Cast into the top of a 40.5 kV resin pole, this terminal turns the current of 1,250 A from the vertical interrupter to a horizontal contact arm. From the point where the pole's axis crosses the terminal's own, the interrupter's end lies 35 mm below, its stem's flat 48 mm head 21 mm below with an M12 nut inside, and the arm's standard joint, a 78 mm round face with M16 thread 30 mm deep, 145 mm to the front; behind, the resin ends at a 66 mm radius. The stem's M12 x 55 screw and 29 mm conical washer go in from above before casting and should reach about 21 mm into the stem, the arm pulls with some 420 N whenever the truck is drawn out, and 2,400 a year are needed.

Conductivity decides for copper ETP, silvered at its joints. The part is turned from bar, then milled and drilled for the stem.

- **Shank:** 56 mm in diameter, with at least 25 mm of resin left behind it, at the rounded edge.
- **Flat underneath:** at 21 mm it seats the stem, leaves 14 mm of resin over the interrupter, and keeps the terminal from turning as the arm's M16 is tightened.
- **Screw pocket:** 30 mm wide, its floor 10 mm above the axis. The screw then clamps 31 mm of copper and a 3 mm washer, and 21 mm are left for the nut.
- **Grooves:** two, 3 mm deep, lock the shank in the resin against the arm's pull. They stand clear of the flat, and at their floors 1,960 mm² are left, 0.64 A/mm².
- **Turned edges in the resin:** rounded, 10 mm at the rear end, against partial discharge.
- **Milled edges in the resin:** the cutter leaves the pocket's rim and the flat's edges sharp, and they lie in the resin too, so they are rounded by 2 mm. For this rounding to run unbroken round the flat, the flat ends in a hollow of 8 mm radius, short of the grooves.

The part in FreeCAD (millimetres):

```python
"""Upper terminal."""

import math

import FreeCAD as App
import Part
from FreeCAD import Vector

O = Vector(0, 0, 0)
Y = Vector(0, 1, 0)
Z = Vector(0, 0, 1)
THREADS = {3: (0.5, 2.5), 4: (0.7, 3.3), 5: (0.8, 4.2), 6: (1, 5), 8: (1.25, 6.8), 10: (1.5, 8.5), 12: (1.75, 10.2), 16: (2, 14)}  # pitch, core drill
POINT = 0.3
TERMINAL_Y = 145
TERMINAL_D = 78
SHANK_D = 56
TERMINAL_HEAD = 35
TERMINAL_TAP = 30
UPPER_FLAT = 21
STEM_SEAT = 10
STEM_POCKET = 30
STEM_HOLE = 13.5
FLAT_END, FLAT_HOLLOW, MILLED_EDGE = 80, 8, 2  # where the flat ends, the radius of the hollow that it ends in, and the rounding of milled edges in the resin
KEY_GROOVE, TERMINAL_GROOVES = 3, (89, 100)  # the depth of the grooves that key an insert to the resin, and their places on a terminal


def outline(*corners):
    """A face through corners (u, v), or (u, v, radius) where the corner is rounded."""
    runs = []
    for before, corner, after in zip(corners[-1:] + corners[:-1], corners, corners[1:] + corners[:1]):
        at = Vector(corner[0], corner[1], 0)
        if len(corner) == 2:
            runs.append((at,))
            continue
        back = (Vector(before[0], before[1], 0) - at).normalize()
        on = (Vector(after[0], after[1], 0) - at).normalize()
        half, radius = back.getAngle(on) / 2, corner[2]
        middle = (back + on).normalize()
        runs.append((at + back * (radius / math.tan(half)), at + middle * (radius / math.sin(half) - radius), at + on * (radius / math.tan(half))))
    edges = []
    for run, following in zip(runs, runs[1:] + runs[:1]):
        if len(run) == 3:
            edges.append(Part.Arc(*run).toShape())
        if (following[0] - run[-1]).Length > 1e-6:
            edges.append(Part.LineSegment(run[-1], following[0]).toShape())
    return Part.Face(Part.Wire(edges))


def turned(*profile):
    """Revolves a profile of (radius, y) about the Y axis."""
    return outline(*profile).revolve(O, Y, 360)


def tap(d, depth, face):
    """A blind thread from a face at y = face, along -Y; the core hole runs two pitches further, and ends in the drill's point."""
    pitch, core = THREADS[d]
    end = depth + 2 * pitch
    return turned((0, face), (d / 2, face), (d / 2, face - depth), (core / 2, face - depth), (core / 2, face - end), (0, face - end - POINT * core))


def rounded(shape, radius, chosen):
    """Rounds the edges whose bounding boxes are chosen."""
    return shape.makeFillet(radius, [edge for edge in shape.Edges if chosen(edge.BoundBox)])


def key_groove(r, at, floor=KEY_GROOVE):
    """The corners of a groove in an insert, all rounded against partial discharge."""
    return [(r, at - floor / 2 - KEY_GROOVE, 2), (r - KEY_GROOVE, at - floor / 2, 2), (r - KEY_GROOVE, at + floor / 2, 2), (r, at + floor / 2 + KEY_GROOVE, 2)]


def terminal_bar(start, edge, flat, flat_to):
    """A terminal before drilling: along +Y from start to its face, with a flat underneath. Its grooves take the contact arm's pull as the truck is drawn out."""
    r, face = SHANK_D / 2, TERMINAL_D / 2
    bar = turned((0, start), (r, start, edge), *(corner for y in TERMINAL_GROOVES for corner in key_groove(r, y)),
                 (r, TERMINAL_Y - TERMINAL_HEAD, 4), (face, TERMINAL_Y - TERMINAL_HEAD, 5), (face, TERMINAL_Y, 1), (0, TERMINAL_Y))
    below = Part.makeBox(2 * face, flat_to - start + 1, face - flat, Vector(-face, start - 1, -face))
    below = rounded(below, FLAT_HOLLOW, lambda box: box.YMin > flat_to - 1 and box.ZMin > -flat - 1)
    return rounded(bar.cut(below), MILLED_EDGE, lambda box: box.ZMax < 1 - flat and box.YLength > 1)  # all round the flat, but not the line where its hollow begins


UPPER_BAR = (-34, 10, UPPER_FLAT, FLAT_END)  # with 10 at the rear edge, the flat's rounding runs out on that edge's own curve

p = terminal_bar(*UPPER_BAR)
p = p.cut(tap(16, TERMINAL_TAP, TERMINAL_Y))  # terminal face of 78 with M16, 30 deep
p = p.cut(Part.makeCylinder(STEM_HOLE / 2, 2 * SHANK_D, Vector(0, 0, -SHANK_D), Z))
p = p.cut(Part.makeCylinder(STEM_POCKET / 2, SHANK_D, Vector(0, 0, STEM_SEAT), Z))
p = rounded(p, MILLED_EDGE, lambda box: box.ZMin > STEM_SEAT + 1)  # the pocket's rim

result = p
Part.show(result)
```
